This part hides the drives of a robot's outer arm and keeps fingers out (IP20). Datum: elbow axis, x to the quill, z from the frame's underside, in mm.

- Frame rim on z 72, 413 long and 157 at its widest, rounded at both ends. M4 threads at (224, ±57) and (−14, ±52), reached from above.
- Inside: a 60 × 60 motor at (83, 32) up to z 160; a bracket 72 wide, x −41 to 12, up to z 195; its top, 56 wide, carries the conduit plate at z 202.
- Conduit plate 54 × 56 at x −6, top at z 206. On it a bent conduit fitting swivels about x −4 and reaches out 43. Behind the quill, a panel 66 wide runs from x 22 to 170, level to x 90, then falling 17.8°.
- The cover must lift off with plate, panel and lines in place.
- At x 275 an Ø40 collar on the quill comes down from z 335 to a stop at z 131.
- 200 V lines inside; 500 a year.

The cover must enclose tall drives, lift straight off and carry nothing, which makes it a thin shell. It is moulded in ABS V0, a self-extinguishing grade, because of the 200 V lines. The wall is about 3 mm, and 2.4 mm in the turret.

Everything draws along z. The sides lean in by 2.6 mm over 138, about 1°, and the rim stands 3.5 mm inside the frame's edge. The roof is level at z 206 as far as x 90, then falls at 17.8° with the panel. Sloping shoulders follow the parts inside.

One window surrounds conduit plate and panel with about 1 mm of gap, so the cover passes both, and the bent conduit fitting too once that is turned toward the quill. Four upright grooves in the flanks lead a key down to the screws at the rim.

Round the quill a turret rises to z 185. It shields the nip between collar and stop. Its bore leaves the Ø40 collar 2.3 mm at the tightest place. The mouth is itself a nip, which the cover doesn't guard: the collar drops into it from above and can crush a finger laid on the rim. The robot must therefore run only behind its cell's guard, and a yellow warning sign against crushing of hands (ISO 7010 W024), a triangle of 25 mm a side, is stuck on the roof between panel and turret. A seat 0.3 mm deep gives it its place and shields its edges.

CAD program (CadQuery, mm):

```python
"""Cover."""

import math
import cadquery as cq


def both_sides(*points):
    return [(x, side * y) for x, y in points for side in (1, -1)]


OUTER_L = 275
CLEAR = {3: 3.4, 4: 4.5, 5: 5.5}
LID_T = 1.5
REAR_X, REAR_R, NOSE_X, NOSE_R, FLANK_R = -7, 62, 292, 52, 600  # outline at the frame's top
FRAME_H = 72
COVER_SCREWS = both_sides((224, 57), (-14, 52))
BRACKET_T = 3
CHEEK_Y = 34.5
COVER_INSET, COVER_DRAFT, COVER_TOP, COVER_EDGE = 3.5, 2.6, 206, 8
COVER_WALL = 3
PEAK_X, SLOPE = 90, 17.8
CHIN_X, CHIN_SLOPE = 322, 42  # the facet over the nose
FRONT_ROOF = [(350, 19, 0.75), (PEAK_X, 40, 1.3)]  # x, half width of the ridge, fall of the shoulder
FRONT_RIDGE = [(350, 35, 1.9), (PEAK_X, 39, 1.9)]  # a steeper band grows out of the shoulder toward the nose, with a crease at its foot
REAR_ROOF = [(PEAK_X, 40, 1.3), (48, 37.5, 1.35), (10, 36, 1.45), (-30, 42, 1.45), (-72, 62, 1.45)]
TURRET_D, TURRET_Z, TURRET_H, TURRET_FOOT = 50, 169, 16, (37.5, 120)
GROOVE_R, GROOVE_CORNER = 7, 4
CONDUIT_PLATE = (54, 56)
CONDUIT_PLATE_X = -6
WINDOW_GAP = 1
USER_BACK, USER_SLOPE_L, USER_HALF = 22, 84, CHEEK_Y - BRACKET_T / 2
SIGN_TIP, SIGN_SIDE, SIGN_DEPTH = 113, 27, 0.3  # seat of the warning sign, which is 25 a side: its tip down the slope from the peak


def level(z):
    return cq.Workplane("XY", origin=(0, 0, z))


def loft(wires, ruled=False):
    return cq.Workplane(obj=cq.Solid.makeLoft(wires, ruled))


def rounded_polygon(points, radius, corners=None):
    """A flat face with the selected corners rounded."""
    face = cq.Face.makeFromWires(cq.Wire.makePolygon([cq.Vector(x, y) for x, y in points], close=True))
    return face.fillet2D(radius, cq.Workplane(obj=face).vertices(corners).vals())


def frame_outline(inset, z=0):
    """Rear arc, nose arc and the two long flanks that touch both."""
    a, b, length = FLANK_R - REAR_R, FLANK_R - NOSE_R, NOSE_X - REAR_X
    along = (a * a - b * b + length * length) / (2 * length)
    centre, radius = cq.Vector(REAR_X + along, -math.sqrt(a * a - along * along)), FLANK_R - inset
    rear, nose = [centre + (cq.Vector(x, 0) - centre).normalized() * radius for x in (REAR_X, NOSE_X)]
    flank = [(p.x, p.y) for p in (rear, centre + cq.Vector(0, radius), nose)]
    other = [(x, -y) for x, y in flank[::-1]]
    return (
        level(z)
        .moveTo(*flank[0])
        .threePointArc(flank[1], flank[2])
        .threePointArc((NOSE_X + NOSE_R - inset, 0), other[0])
        .threePointArc(other[1], other[2])
        .threePointArc((REAR_X - REAR_R + inset, 0), flank[0])
        .close()
        .val()
    )


def roof_z(x):
    return COVER_TOP - max(x - PEAK_X, 0) * math.tan(math.radians(SLOPE))


def roof_section(x, ridge, fall, wall):
    """Across the cover: a flat top between two sloping shoulders."""
    top = roof_z(x) - wall / (math.cos(math.radians(SLOPE)) if x > PEAK_X else 1)
    ridge -= wall * math.tan(math.atan(fall) / 2)
    eave = top - fall * (95 - ridge)
    section = rounded_polygon(
        [(-95, -10), (95, -10), (95, eave), (ridge, top), (-ridge, top), (-95, eave)],
        COVER_EDGE - wall,
        ">Y",
    )
    return section.moved(cq.Plane.named("YZ", (x, 0, 0)).location).outerWire()


def front_roof(wall):
    """The roof from the peak to the nose, one half mirrored to the other."""
    half = level(-20).center(PEAK_X - 10, 0).rect(300, 100, centered=False).extrude(COVER_TOP + 40)
    roof, ridge = [
        loft([roof_section(*row, wall) for row in rows], ruled=True).intersect(half)
        for rows in (FRONT_ROOF, FRONT_RIDGE)
    ]
    one_side = roof.union(ridge)
    return one_side.union(cq.Workplane(obj=one_side.val().mirror("XZ")))


def cover_body(wall=0):
    """The cover's outside, or with a wall the room in it."""
    low, high = FRAME_H - bool(wall), COVER_TOP + 4
    x, z, fall = CHIN_X - wall / 2, roof_z(CHIN_X) - wall, math.tan(math.radians(CHIN_SLOPE))
    chin = (
        cq.Workplane("XZ")
        .polyline([(x - 10, z + 10 * fall), (x + 40, z - 40 * fall), (x + 40, z + 10 * fall)])
        .close()
        .extrude(100, both=True)
    )
    roof = front_roof(wall).union(loft([roof_section(*row, wall) for row in REAR_ROOF])).cut(chin)

    # turret
    r, top = TURRET_D / 2, TURRET_Z + TURRET_H
    if wall:
        profile = [(0, TURRET_FOOT[1] - 2), (TURRET_FOOT[0] - wall, TURRET_FOOT[1] - 2), (r - 2.4, TURRET_Z - 2), (r - 2.7, top), (0, top)]
    else:
        profile = [(0, TURRET_FOOT[1]), TURRET_FOOT, (r + 0.8, TURRET_Z), (r, TURRET_Z), (r - 0.3, top), (0, top)]
    turret = (
        cq.Workplane("XZ", origin=(OUTER_L, 0, 0))
        .polyline(profile)
        .close()
        .revolve(360, (0, 0, 0), (0, 1, 0))
    )

    # screw grooves
    floor = low - 1 if wall else FRAME_H + COVER_WALL
    groove_outlines = (
        cq.Sketch()
        .push([(x, y + math.copysign(12, y)) for x, y in COVER_SCREWS])
        .rect(2 * (GROOVE_R + wall), 24 + 2 * (GROOVE_R + wall))
        .reset()
        .vertices()
        .fillet(GROOVE_CORNER + wall)
    )
    grooves = level(floor).placeSketch(groove_outlines).extrude(high - floor, taper=-1.05)

    return (
        loft([frame_outline(COVER_INSET + wall, low), frame_outline(COVER_INSET + COVER_DRAFT + wall, high)], ruled=True)
        .intersect(roof)
        .union(turret)
        .cut(grooves)
    )


USER_SLOPE = cq.Plane(
    origin=(PEAK_X, 0, COVER_TOP),
    xDir=(math.cos(math.radians(SLOPE)), 0, -math.sin(math.radians(SLOPE))),
    normal=(math.sin(math.radians(SLOPE)), 0, math.cos(math.radians(SLOPE))),
)


def cover_windows():
    """One opening round conduit plate and user panel, so that the cover carries no line and lifts over both, and over the bent conduit fitting when that points toward the quill; and the screw holes."""
    height = COVER_TOP + 1 - TURRET_Z
    plate = (
        level(TURRET_Z)
        .center(CONDUIT_PLATE_X, 0)
        .rect(CONDUIT_PLATE[0] + 2 * WINDOW_GAP, CONDUIT_PLATE[1] + 2 * WINDOW_GAP)
        .extrude(height)
        .edges("|Z")
        .fillet(4 + WINDOW_GAP)
    )
    bridge = (
        level(TURRET_Z)
        .center(USER_BACK - WINDOW_GAP, 0)
        .rect(CONDUIT_PLATE[0] / 2, CONDUIT_PLATE[1] + 2 * WINDOW_GAP)
        .extrude(height)
    )
    panel_l = USER_TIP.x - USER_BACK + 2.3 * WINDOW_GAP
    panel = (
        level(TURRET_Z)
        .center(USER_BACK - WINDOW_GAP + panel_l / 2, 0)
        .rect(panel_l, 2 * (USER_HALF + WINDOW_GAP))
        .extrude(height)
        .edges("|Z")
        .fillet(4)
    )
    screw_holes = level(FRAME_H - 1).pushPoints(COVER_SCREWS).circle(CLEAR[4] / 2).extrude(COVER_WALL + 2)
    return plate.union(bridge).union(panel).union(screw_holes)


def sign_seat():
    """The floor of the seat for the sign that warns of the turret's mouth; it is read from the nose."""
    base = SIGN_TIP + SIGN_SIDE * math.sqrt(3) / 2
    seat = rounded_polygon([(SIGN_TIP, 0), (base, -SIGN_SIDE / 2), (base, SIGN_SIDE / 2)], 1)
    return seat.moved(USER_SLOPE.location * cq.Location((0, 0, -SIGN_DEPTH)))


USER_TIP = USER_SLOPE.toWorldCoords((USER_SLOPE_L, 0, LID_T / 2))

cover = (
    cover_body()
    .cut(cover_body(COVER_WALL))
    .cut(cover_windows())
    .cut(cq.Workplane(obj=cq.Solid.extrudeLinear(sign_seat(), cq.Vector(0, 0, 1))))  # upright, as the mould draws
)

result = cover
```
